- Keeps two ball bearings apart at the end of a driven roller, so that the pair holds the roller square on a short fixed shaft.
- Both bearings are 15 × 32 × 9 mm and sit in one aluminium bore of 31.99 mm. Their facing sides are 14 mm apart.
- The outer rings turn with the bore at up to 800 rpm. The inner rings and the 15 mm shaft stand still.
- On each face, the outer ring's flat land begins at 27.5 mm diameter; the seal lies inside that.
- It goes in after the first bearing. Pressing the second one home may load it with 1 kN.
- One per roller, 1,500 a year.

This ring turns with the outer rings, so it must stay clear of the seals and the inner rings. It is turned from 6061 tube, and the parted end is faced in a collet, so that both faces are square to the bearings.

The bore is 28 mm. That clears the seals, which end at 27.5, and stays well away from the standing shaft. The outside is 31.9 mm and drops into the 31.99 bore by hand, so only the bearings need pressing.

Both outer edges have a 0.5 mm chamfer, so it can go in either way round. What remains of each face, from 28 to 30.9 mm, is 134 mm². With 1 kN on it that is 7.5 MPa, little for aluminium. The length is the 14 mm between the bearings.

CAD program (build123d, mm):

```python
"""Bearing spacer."""

from build123d import *

LEAD_IN = 0.5
SPACER_L = 14
SPACER_D = 31.9
SPACER_BORE = 28


def steps(*lands):
    """Corners (r, z) of a stepped round face, from lands (diameter, from, to)."""
    return [(d / 2, z) for d, z0, z1 in lands for z in (z0, z1)]


def half_section(outside, inside=None, chamfers=()):
    """Half section of a turned piece, with its lead-ins at the corners (diameter, z, size)."""
    inside = inside or [(0, outside[0][1]), (0, outside[-1][1])]
    with BuildSketch() as section:
        Polygon(*outside, *reversed(inside), align=None)
        for d, z, size in chamfers:
            chamfer(section.vertices().sort_by_distance((d / 2, z))[0], size)
    return section.sketch


with BuildPart() as spacer:
    with BuildSketch(Plane.XZ):
        add(half_section(steps((SPACER_D, 0, SPACER_L)), steps((SPACER_BORE, 0, SPACER_L)), [(SPACER_D, z, LEAD_IN) for z in (0, SPACER_L)]))
    revolve(axis=Axis.Z)

result = spacer.part
```
